- Closes a small sample tube; driven from above by a motorised bit that will be made to suit. Also turned by hand, once the tube is lifted clear of its neighbours.
- Datum: the tube's rim, where this part lands; depths run down from it.
- Rim: 7.9 to 8.6 mm diameter.
- Tube mouth: 7.9 bore; 45° seat from 0.48 to 0.88 deep; 7.1 throat to 1.3; then a two-start round thread, 6.9 diameter, 1 pitch, 0.3 deep, from 1.4 to 4.5.
- Soft seal, moulded on afterwards: 5.9 bore, 7.4 outside, from 0 to 1.0 deep. Its mould needs a plain band to shut on.
- Neighbouring caps stand at 9 mm centres; 6 mm of height is free above the rim.
- Torque 70 N mm, thrust 8 N; off within 2 turns.
- Air space over the sample is welcome.
- Touches water, ethanol and DMSO; -196 to 37 °C.
- Quantity: 9.6 million a year.

With caps at 9 mm centres no tool can grip the outside, so an 8.8 mm head carries a blind socket for the bit. The socket is 3.7 mm wide and 4.7 mm deep, with a conical entry and six ribs that take about 7 N each. It runs down into the plug, which keeps the head at 2.3 mm and cores out what would be a thick lump.

The plug is 4.2 mm long with a chamfered nose. Its thread engages over 2.5 mm, so it comes free in 1.25 turns. Its end is hollowed by 1 mm for air space. A 0.2 mm plain collar between groove and thread gives the seal's mould its shut-off.

Medical polypropylene suits the sample and the moulding. Two slides form the thread, groove and edge. The edge's fine V grooves give fingers a hold when the tube is out of the rack. They are kept to two sectors facing the slides, since beyond 45° from the draw they would lock. The smooth sectors between them land on the rim.

The model, in CadQuery:

```python
"""Cap."""

from math import radians, tan
import cadquery as cq

DRAFT = 0.5
SLOPE = tan(radians(DRAFT))
CAP_D, HEAD_H, HEAD_R = 8.8, 2.3, 0.35
RELIEF_H, RELIEF_ARC = 0.4, 90
GROOVES, GROOVE_STEP, GROOVE_W, GROOVE_DEPTH, GROOVE_H = 15, 4.5, 0.2, 0.1, 1.7
SOCKET_D, ENTRY_D, ENTRY_H, ENTRY_R = 3.7, 4.9, 0.6, 0.4  # for a driver bit
SPLINES, SPLINE_D, SPLINE_DROP, SPLINE_TURN = 6, 0.7, 1.3, 45
PLUG_L, PLUG_FLOOR, PLUG_NOSE, FLOOR_R = 4.2, 0.8, 0.3, 0.5  # plug and socket floor
DISH_D, DISH_FLOOR_D, DISH_H = 4.8, 4, 1  # the plug's hollow end adds head space
THREAD_D = 6.9
SEAL_BORE = 5.9
SEAL_H = 1
MOUTH_D = 7.9

floor, spline_top = DISH_H + PLUG_FLOOR - PLUG_L, HEAD_H - SPLINE_DROP
floor_r, spline_l = SOCKET_D / 2 - (HEAD_H - ENTRY_H - floor) * SLOPE, spline_top - floor + PLUG_FLOOR / 2

# plug with thread and the seal's groove, head, socket
points = [
    (0, DISH_H - PLUG_L), (DISH_FLOOR_D / 2, DISH_H - PLUG_L), (DISH_D / 2, -PLUG_L),
    (THREAD_D / 2 - PLUG_NOSE, -PLUG_L), (THREAD_D / 2, PLUG_NOSE - PLUG_L), (THREAD_D / 2, -SEAL_H),
    (SEAL_BORE / 2, -SEAL_H), (SEAL_BORE / 2, 0), (CAP_D / 2, 0), (CAP_D / 2, HEAD_H),
    (ENTRY_D / 2, HEAD_H), (SOCKET_D / 2, HEAD_H - ENTRY_H), (floor_r, floor), (0, floor),
]
half = cq.Sketch().polygon(points + points[:1])
for corner, radius in (
    ((CAP_D / 2, HEAD_H, 0), HEAD_R),
    ((floor_r, floor, 0), FLOOR_R),
    ((DISH_FLOOR_D / 2, DISH_H - PLUG_L, 0), FLOOR_R),
):
    half = half.vertices(cq.selectors.NearestToPointSelector(corner)).fillet(radius).reset()
entry = cq.selectors.BoxSelector(
    (SOCKET_D / 2 - 0.01, HEAD_H - ENTRY_H - 0.01, -1), (ENTRY_D / 2 + 0.01, HEAD_H + 0.01, 1)
)
half = half.vertices(entry).fillet(ENTRY_R).reset()
cap = cq.Workplane("XZ").placeSketch(half).revolve(360, (0, 0, 0), (0, 1, 0))

# the bit drives on these
spline = (
    cq.Workplane("XZ")
    .moveTo(0, spline_top - spline_l)
    .lineTo(SPLINE_D / 2 + spline_l * SLOPE, spline_top - spline_l)
    .lineTo(SPLINE_D / 2, spline_top)
    .radiusArc((0, spline_top + SPLINE_D / 2), -SPLINE_D / 2)
    .close()
    .revolve(360, (0, 0, 0), (0, 1, 0))
    .val()
)
cap = cap.union(
    cq.Workplane()
    .polarArray(SOCKET_D / 2, SPLINE_TURN, 360, SPLINES)
    .eachpoint(lambda loc: spline.moved(loc))
)

relief = (
    cq.Workplane("XZ")
    .moveTo(MOUTH_D / 2, 0)
    .rect(CAP_D / 2, RELIEF_H, centered=False)
    .revolve(RELIEF_ARC, (0, 0, 0), (0, 1, 0))
)
groove = (
    cq.Workplane()
    .polyline([(-GROOVE_DEPTH, 0), (GROOVE_DEPTH, -GROOVE_W), (GROOVE_DEPTH, GROOVE_W)])
    .close()
    .extrude(GROOVE_H)
    .val()
)
groove_arc = (GROOVES - 1) * GROOVE_STEP
for side in (0, 180):  # two ribbed sectors, relieved below; the smooth ones between them land on the rim
    cap = cap.cut(relief.rotate((0, 0, 0), (0, 0, 1), side - RELIEF_ARC / 2))
    cap = cap.cut(
        cq.Workplane()
        .polarArray(CAP_D / 2, side - groove_arc / 2, groove_arc, GROOVES)
        .eachpoint(lambda loc: groove.moved(loc))
    )

result = cap
```
